A jaw coupling joins a 1 kW servo motor to a shaft that ends 3 mm outside a gear case. A part is needed to hold the motor off that face, in line, with the coupling inside. Heights count from the case's face, toward the motor.

- Case: 70 mm bore, 17 mm deep, and M5 threads on a 90 mm circle at 45°.
- Motor: 80 mm square flange, 8 mm thick, with a 70 x 3 mm pilot, an O-ring in its face round the pilot, and four 5.5 mm holes on the same circle. Its shaft has a seal. It weighs 4.2 kg and its shaft reaches 35 mm from its flange.
- Coupling: 40 mm across, 43 mm over the heads of its clamp screws, from -14 to +36 mm, with the motor's shaft ending at +19 mm. Its jaws engage over 12 mm.
- The jaws must find each other with the motor already guided.
- Other motors stand close by, so stay within the motor's square.
- Peak torque is 8 N m. Grease must not leak past the case's bore. 800 a year.

The shaft positions fix the length: 19 + 35 = 54 mm. To guide the motor before the jaws touch, the spigot must be longer than their 12 mm of engagement, so I make it 15 mm. It is 69.9 mm in diameter, for an easy fit in the case. A groove in it, 3 mm wide and 1.5 mm deep, takes an O-ring against the grease. What fills the bore is held by the motor's own O-ring, on the spacer's end face, and by its shaft seal.

Both locating diameters are turned on one axis, which keeps the shafts in line. Bar of 6061-T6 machines quickly and is light, and 8 N m hardly loads it. The bore is 50 mm and leaves 5 mm round the coupling's hubs and 3.5 mm round the heads of their screws. At the motor's end a 70 mm recess, 4 mm deep, takes the pilot with 1 mm to spare.

The outside is turned to 100 mm and milled to an 80 mm square, flush with the motor. Four 5.5 mm holes run right through, so one set of long screws clamps motor and spacer to the case.

CAD program (CadQuery, mm):

```python
"""Motor spacer."""

import cadquery as cq

LEAD_IN = 0.5
PLAY = 0.05
RELIEF = 1
CORD_GROOVE = (0.6, 3.5, 1.55)
CLEARANCE = {3: 3.4, 4: 4.5, 5: 5.5, 6: 6.6, 8: 9, 10: 11, 12: 13.5, 16: 17.5, 20: 24}
WRIST_MOTOR = {
    "flange": (80, 8),      # square, thickness
    "pilot": (70, 3),       # diameter, height
    "bolts": (90, 5, 16),   # circle, thread, length
}
MOTOR_SPACER = (54, 15, 50, 100)                        # round the coupling: length, spigot, bore, diameter over its corners
SPACER_GROOVE = (-8, 3)


def motor_spacer_profile():
    """Its outside from the spigot, and its bore from the motor's side. The spigot is in the gear case before the coupling's jaws meet."""
    (length, spigot, bore, d), (pilot, height) = MOTOR_SPACER, WRIST_MOTOR["pilot"]
    nose = pilot / 2 - PLAY
    seat = length - height - RELIEF
    outside = [
        (nose - LEAD_IN, -spigot), (nose, -spigot + LEAD_IN), (nose, 0),
        (d / 2 - LEAD_IN, 0), (d / 2, LEAD_IN),
        (d / 2, length - LEAD_IN), (d / 2 - LEAD_IN, length),
    ]
    inside = [
        (pilot / 2 + LEAD_IN, length), (pilot / 2, length - LEAD_IN), (pilot / 2, seat),
        (bore / 2 + LEAD_IN, seat), (bore / 2, seat - LEAD_IN), (bore / 2, -spigot),
    ]
    return outside + inside


length, spigot = MOTOR_SPACER[:2]
square, (start, width) = WRIST_MOTOR["flange"][0], SPACER_GROOVE
pilot = WRIST_MOTOR["pilot"][0]
bolt_circle, thread = WRIST_MOTOR["bolts"][:2]

groove = (
    cq.Workplane("XY", origin=(0, 0, start))
    .circle(pilot / 2)
    .circle(pilot / 2 - CORD_GROOVE[2])
    .extrude(width)
)
flats = cq.Workplane("XY", origin=(0, 0, -spigot)).rect(square, square).extrude(spigot + length)
bolt_holes = (
    cq.Workplane("XY")
    .polarArray(bolt_circle / 2, 45, 360, 4)
    .circle(CLEARANCE[thread] / 2)
    .extrude(length)
)

spacer = (
    cq.Workplane("XZ")
    .polyline(motor_spacer_profile())
    .close()
    .revolve(360, (0, 0), (0, 1))
    .cut(groove)
    .intersect(flats)
    .cut(bolt_holes)
)

result = spacer
```
